Each motor pod of a six-rotor drone shows a lamp through a notch in its end wall. We need the window: 12,000 clear and 6,000 red a year.

Measured from the middle of the notch's open upper edge:
- The notch is 28 mm wide at the top and 25 mm at the bottom, 11 mm deep, with 2 mm corner radii.
- The wall is painted die-cast aluminium, 2.5 mm thick, and leans inward by 3° toward the bottom.
- A flat gasket, 2 mm thick and squeezed to 1.6 mm, closes the top edge.
- Behind the wall there is room 30.8 mm wide at the top, narrowing by 3° on each side, and 12.2 mm deep. A circuit board's edge stands 3.5 mm behind the wall's inner face at the top.
- The window drops in from above, before the gasket goes on, and must not be pushed out through the notch.
- It meets rain, spray mist and sunlight, at -20 to 50 °C.

Light must pass and the piece must survive knocks, so I mould it in polycarbonate, clear or tinted red from the same tool. The grade must be UV-stabilised, since plain polycarbonate yellows and turns brittle in sunlight.

A pane fills the notch with 0.2 mm to spare at each side and 0.05 mm at the bottom. Paint takes about 0.05 mm on each edge of the notch, and the widths of the casting and the pane may each be out by 0.1 mm, which together take another 0.1 mm at each side. So 0.05 mm is left there at worst. With only 0.05 mm to spare at the sides, a tight pane would be 0.1 mm too wide on each, wedge between the slopes and stand up 0.7 mm into the gasket. At the bottom the paint fills the 0.05 mm, and the pane rests there with its top edge in place. A wider gap would let it sink away from the gasket, which is squeezed by only 0.4 mm. If the depths of notch and pane are each out by 0.1 mm, the top edge lies at most 0.15 mm above or 0.25 mm below the wall's edge, and the gasket still presses on it. The pane is 3 mm thick although the wall is 2.5 mm: over 11 mm of depth the leaning wall shifts by 0.58 mm, and an upright pane has to span that and still end near the outer face.

Behind the pane is a flange 1.2 mm thick that reaches 1 mm past the notch on both sides and below. It is too large to pass through the notch, and it gives the adhesive a face on the wall. The flange ends level with the pane at the top, 0.05 mm below the wall's edge, so that the gasket can seal across the pane. The mould parts on the flange, and the gate sits on the pane's top edge, where the gasket hides it.

The model, in build123d:

```python
"""Pod lens. y points up and z out through the wall.

The origin is below the gasket at the middle of the notch's upper edge, on the flange's outer face,
which stands 0.7 mm behind the wall's inner face at the top.
"""

import math
from build123d import *

POD_WALL = 2.5
LENS = [(-14, 0), (-12.5, -11, 2), (12.5, -11, 2), (14, 0)]


def corners(points):
    """Each corner of an outline, anticlockwise: place, radius, and the ways to its neighbours."""
    if sum(a[0] * b[1] - b[0] * a[1] for a, b in zip(points, points[1:] + points[:1])) < 0:
        points = points[::-1]
    for before, here, after in zip(points[-1:] + points[:-1], points, points[1:] + points[:1]):
        at = Vector(*here[:2])
        yield at, sum(here[2:]), (Vector(*before[:2]) - at).normalized(), (Vector(*after[:2]) - at).normalized()


def inset(points, by):
    moved = []
    for at, r, back, on in corners(points):
        left, right = Vector(back.Y, -back.X), Vector(-on.Y, on.X)
        to = at + (left + right) * (by / (1 + left.dot(right)))
        moved.append((to.X, to.Y, r and max(r - math.copysign(1, on.cross(back).Z) * by, 0.3)))
    return moved


def sides(points):
    runs = []
    for at, r, back, on in corners(points):
        half = math.radians(back.get_angle(on)) / 2
        runs.append([at + back * (r / math.tan(half)), at + (back + on).normalized() * (r / math.sin(half) - r), at + on * (r / math.tan(half))] if r else [at])
    edges = []
    for run, following in zip(runs, runs[1:] + runs[:1]):
        edges += [Edge.make_three_point_arc(*run)] if len(run) == 3 else []
        edges += [Edge.make_line(run[-1], following[0])] if (run[-1] - following[0]).length > 1e-6 else []
    return edges


def outline(points, plane=Plane.XY):
    """A sketch through corners (u, v) or (u, v, radius)."""
    return plane.location * Face(Wire(sides(points)))


window = LENS
wall = POD_WALL + 0.5

top = window[0][1]
# Narrower than the notch, so that with the inset the pane has 0.2 to spare at each side, but 0.05 at the bottom, where it rests
pane = [(x - math.copysign(0.15, x), *rest) for x, *rest in window]
with BuildPart() as part:
    extrude(outline(inset(pane, 0.05)), wall)
    extrude(outline(inset(window, -1)), -1.2)
    split(bisect_by=Plane((0, top - 0.05, 0), z_dir=(0, -1, 0)))

result = part.part
```
